We need the top of a welded pedestal that carries the traverse beam of a take-out robot. Datum: x = 0 midway between the pedestal's two upright cheeks, y = 0 at the middle of its foot's bolt pattern. The cheeks' outer faces stand at x = ±70 and their top edges run from y = -800 to 196. The beam lies on top. It is 250 mm wide with a flat underside, and has M10 threads at x = ±102, six a side at 190 mm pitch from y = 152 to -798. Its screws come from below. The part may not stick out past the beam's sides. The loaded carriage twists the beam about y with up to 660 N m, and its 1.1 kN of weight can stand as far out as y = -1,390. Expect oil mist. Quantity: 200 a year.

The deck has to spread the beam's load into two cheeks and give it a true seat. I make it a flat S235 plate, laser cut and welded to the cheeks. Welding pulls it out of flat, and a beam bolted to it would follow, so the top is ground afterwards: 9.53 mm stock ends at 9.13.

It is 240 mm wide, 5 mm inside the beam on each side, which leaves 18 mm from each screw's centre to the edge. It runs from y = -824 to 200, past both ends of the cheeks and at least 26 mm beyond the last screws. Twelve 11 mm holes take the M10 screws.

The screws stand 32 mm outside the cheeks. The twist gives 660 / 0.204 = 3.2 kN on one row. Even if a single screw took it all, a strip 75 mm wide would see about 100 MPa. The front screws are the worst placed: the cheeks end 2 mm past them, so only about 40 mm of that strip is held, and it would see about 190 MPa, still under the 235 MPa at which S235 yields. Powder coat keeps off rust, except on the ground top, where it would spoil the seat: that face is masked and oiled.

CAD program (OpenSCAD, mm):

```openscad
// Pedestal deck.

$fn = 96;

DECK_T = 9.53;
CLEAR_10 = 11;
GRIND = 0.4;
DECK_H = DECK_T - GRIND;
DECK_W = 240;
DECK_Y0 = -824;
DECK_Y1 = 200;
DECK_R = 4;
BEAM_BOLT_X = 102;
BEAM_BOLT_Y = [for (i = [0:5]) 152 - 190 * i];
eps = 0.01;


module rectangle(u0, u1, v0, v1, r) {
    translate([u0, v0])
        offset(r) offset(delta = -r)
            square([u1 - u0, v1 - v0]);
}


// Holes through the deck.
module drill(points, d, depth) {
    for (p = points)
        translate([p[0], p[1], -eps])
            cylinder(d = d, h = depth + 2 * eps);
}


difference() {
    linear_extrude(DECK_H)
        rectangle(-DECK_W / 2, DECK_W / 2, DECK_Y0, DECK_Y1, DECK_R);
    drill([for (k = [-1, 1], y = BEAM_BOLT_Y) [k * BEAM_BOLT_X, y]], CLEAR_10, DECK_H);
}
```
